When a robotic mower drives into its station, a sprung contact presses up against this part and charges it with 2 A at 29.4 V. It sits under a plastic pod. Take the screw, 2.9 mm, in the pod's flat underside as the origin. The station touches 3 to 11 mm ahead of it. The pod's front face is 9.7 mm ahead and its back about 9 mm behind. Above and behind the pod, 21.5 mm up, is a 3 mm floor with a slot of 1.2 × 6.8 mm, centred 11.6 mm behind the screw; inside waits a push-on receptacle for 6.3 × 0.8 mm tabs. The nose may hit a kerb at 0.4 m/s with 7 kg behind it. It is always outdoors. Two per mower, 8,000 a year.

One strip can be contact face, lead and plug tab, so there is no joint between them to corrode. Phosphor bronze conducts well enough, since 2 A in 8 × 0.76 mm is only 0.3 A/mm², and it springs back after a light knock. At 0.76 mm it also suits the receptacle. Nickel plating protects the face. At 8,000 a year it is stamped and bent from strip.

The flat lies under the pod, held by its screw, and leaves a smooth run ahead of the screw for the station. Behind the pod the strip turns up with a 2.3 mm inner radius. Just under the floor it narrows from 8 to 6.3 mm; the shoulders keep it from being pushed further in, and the tab passes through the slot.

At the front the strip curls up and back with a 3.4 mm inner radius until its end stands 0.3 mm off the pod's front face. A knock closes that gap and is then borne by both legs of an arch and not by a bare end. At full speed, though, 7 kg bring 0.56 J, and the curl springs back from 0.04 J at most (83 mm³ of strip that yields at about 550 MPa). The rest crushes it at some 300 to 600 N, so a square hit leaves the nose 1 to 2 mm shorter. Inside the curl there are 5.5 mm to the pod, and the station's run lies behind it, so the contact should still charge; one that is crushed further, or whose run has bowed, must be replaced.

CAD program (build123d, mm):

```python
"""Charging contact. Drawn about its screw, with its upper face at z = 0. Its nose curls back to the pod, so that a knock is borne by both legs of an arch."""

from build123d import *

CLEAR = {2.9: 3.2, 3.5: 4.0, 4.2: 4.6}
BEAM_Z = 107
CONTACT_X = (314, 342)
CONTACT_Z = 85.5
CONTACT_POD_X = 336
CONTACT_W = 8
CONTACT_T = 0.76
CONTACT_SCREW_X, CONTACT_TAB, CONTACT_TOP, CONTACT_BENDS = 326, 6.3, 118, (2.3, 3.4)  # tab for a 6.3 mm Faston (DIN 46244)
FOOT = (Align.CENTER, Align.CENTER, Align.MIN)
SIDES = (1, -1)

(rear, front), t, (bend, curl) = (x - CONTACT_SCREW_X for x in CONTACT_X), CONTACT_T, CONTACT_BENDS
tab, nose = CONTACT_TOP - CONTACT_Z, front - t - curl
with BuildPart() as contact:
    with BuildSketch(Plane.XZ) as section:
        with Locations((nose, curl)):
            Circle(curl + t)
            Circle(curl, mode=Mode.SUBTRACT)
            Rectangle(10, 10, align=(Align.MAX, Align.CENTER), mode=Mode.SUBTRACT)
        with Locations((nose, 2 * curl)):
            Rectangle(nose + CONTACT_SCREW_X - CONTACT_POD_X, t, align=(Align.MAX, Align.MIN))
        Polygon((rear, tab), (rear, -t), (nose, -t), (nose, 0), (rear + t, 0), (rear + t, tab), align=None)
        fillet(section.vertices().sort_by_distance((rear + t, 0))[0], bend)
        fillet(section.vertices().sort_by_distance((rear, -t))[0], bend + t)
    extrude(amount=CONTACT_W / 2, both=True)
    with Locations(*[(rear, side * (CONTACT_TAB / 2 + 1), BEAM_Z - CONTACT_Z - 0.3) for side in SIDES]):
        Box(4, 2, tab, align=FOOT, mode=Mode.SUBTRACT)
    Hole(CLEAR[2.9] / 2)

result = contact.part
```
